On top of an engine hood stands a low box that lets cooling air in. This part is one end of it, with both cut corners. Seen from above, the box is 840 mm wide and each corner is cut off by 88 x 88 mm; side walls begin where the corners end. The part stands on the hood's deck and meets the lid 96 mm higher, and never has to come off either. It should give at least 0.012 m² of opening, with no gap over 8 mm so that fingers and leaves stay out. Lid and duct weigh about 25 kg, and one end carries up to 200 N of that in a jolt. It is exposed to rain. Output: 120 a year.

One strip of 2 mm DC01 makes the end wall and both corners. It is laser-cut flat, slots included, then bent 45° twice, which saves two upright welds on the side that people see. The middle face is 664 mm wide and each corner face 124 mm.

Slots are 24 x 7 mm, inside the 8 mm limit. Five rows of thirteen fill the middle, and five rows of two fill each corner. The 85 slots give 0.0134 m².

Between columns 18 mm of metal stands unbroken from deck to lid and carries the load; 200 N on a single such post is under 6 MPa. The rows start 28 mm above the deck, so water running over the hood doesn't enter. Paint follows welding.

The model, in CadQuery:

```python
"""Vent end. The part stands on the hood's deck at z = 1310, as z counts from the floor under the machine; x and y count from the middle of the box."""

import math
import cadquery as cq

HULL_L = 1782
MID_Y = HULL_L / 2
HOOD_T, HOOD_R = 2, 2
HOOD_TOP = 1310
VENT_X = 420
VENT_Y = 70
VENT_CORNER = 88
VENT_EAVE = 1406
VENT_SLOT, VENT_COLUMNS, VENT_PITCH = (24, 7), 13, 42
VENT_ROWS, VENT_ROW_PITCH, VENT_SLOT_Z = 5, 13, 1368
Z = cq.Vector(0, 0, 1)


def wall_plane(a, b, z):
    """The outer face of an upright wall that runs from a to b with its metal on the right, from its middle at height z."""
    way = (cq.Vector(*a) - cq.Vector(*b)).normalized()
    return cq.Plane(origin=((a[0] + b[0]) / 2, (a[1] + b[1]) / 2, z), xDir=way, normal=way.cross(Z))


def vent_outline(inset=0):
    """The four corners of the vent box's end, clockwise from above."""
    x, y, cut = VENT_X - inset, MID_Y - VENT_Y - inset, VENT_CORNER - inset * (2 - math.sqrt(2))
    return [(x, cut - y), (x - cut, -y), (cut - x, -y), (-x, cut - y)]


corners = vent_outline()

# The sheet's free ends are cut square to the slanting walls
step = HOOD_T / math.sqrt(2)
(x0, y0), (x3, y3) = corners[0], corners[3]
back = [(x0 - step, y0 + step), *vent_outline(HOOD_T)[1:3], (x3 + step, y3 + step)]

end = (
    cq.Workplane("XY", origin=(0, 0, HOOD_TOP))
    .polyline(corners + back[::-1])
    .close()
    .extrude(VENT_EAVE - HOOD_TOP)
)
# Bends: inside first, then outside
end = end.edges("|Z").edges(">>Y[1]").fillet(HOOD_R)
end = end.edges("|Z").edges("<Y").fillet(HOOD_R + HOOD_T)

for k, columns in enumerate((2, VENT_COLUMNS, 2)):
    slots = (
        cq.Workplane(wall_plane(corners[k], corners[k + 1], VENT_SLOT_Z))
        .rarray(VENT_PITCH, VENT_ROW_PITCH, columns, VENT_ROWS)
        .slot2D(*VENT_SLOT)
        .extrude(-HOOD_T)
    )
    end = end.cut(slots)

result = end
```
